Fingers pull a desk drawer open by this part. The drawer has a flat wooden slat 16 mm wide with a 4.5 mm hole in its middle, and one knob sits on it.

- Datum: the slat's face. An M4 screw comes through from inside and stands out 10.5 mm.
- The knob's foot must rest wholly on the slat.
- It may stand out up to 30 mm.
- Two or three fingers must get a grip behind it without a sharp edge, and it must survive a hard jerk on a stuck drawer.
- The finish is black and must stand years of handling.
- Two per desk, 6,000 a year.

At 6,000 a year a casting die is hard to justify, while a lathe makes this shape from bar in one run. I choose aluminium 6061-T6, turned, tapped and powder-coated black.

The foot is 12 across, which leaves 2 mm of slat above and below it. From there the body flares along a 60 mm arc to a rim 18 across, so fingers pull against a slope and don't depend on friction alone. The knob is 22 long. The last 4 mm is a straight rim, and its outer edge is rounded to 1 mm.

The M4 thread is 13 deep, so the screw's 10.5 mm never bottoms and the foot pulls tight on the slat. That engagement is more than two and a half diameters, ample in aluminium. The core is drilled to 16, to give the tap room to run out, and 6 mm of solid metal remains under the face.

CAD program (FreeCAD, mm):

```python
"""Knob."""

import math

import FreeCAD as App
import Part
from FreeCAD import Vector

KNOB_D, KNOB_FOOT_D, KNOB_L = 18, 12, 22
KNOB_RIM, KNOB_FLARE_R, KNOB_EDGE_R = 4, 60, 1
KNOB_THREAD, KNOB_DRILLED = 13, 16
M4 = 4
M4_CORE = 3.3

foot, rim = Vector(KNOB_FOOT_D / 2, 0, 0), Vector(KNOB_D / 2, 0, KNOB_L - KNOB_RIM)

# the flare curves in towards the axis
chord = rim - foot
sagitta = KNOB_FLARE_R - math.sqrt(KNOB_FLARE_R**2 - (chord.Length / 2) ** 2)
inward = Vector(-chord.z, 0, chord.x).normalize()
middle = (foot + rim) * 0.5 + inward * sagitta

flare = Part.Arc(foot, middle, rim).toShape()
base = Part.makeLine(Vector(0, 0, 0), foot)
top = Part.makePolygon(
    [rim, Vector(KNOB_D / 2, 0, KNOB_L), Vector(0, 0, KNOB_L), Vector(0, 0, 0)]
)
profile = Part.Face(Part.Wire([base, flare] + top.Edges))
knob = profile.revolve(Vector(0, 0, 0), Vector(0, 0, 1), 360)

top_edges = [
    e
    for e in knob.Edges
    if isinstance(e.Curve, Part.Circle) and abs(e.Curve.Center.z - KNOB_L) < 1e-6
]
knob = knob.makeFillet(KNOB_EDGE_R, top_edges)

knob = knob.cut(Part.makeCylinder(M4_CORE / 2, KNOB_DRILLED))
knob = knob.cut(Part.makeCylinder(M4 / 2, KNOB_THREAD))

result = knob
Part.show(result)
```
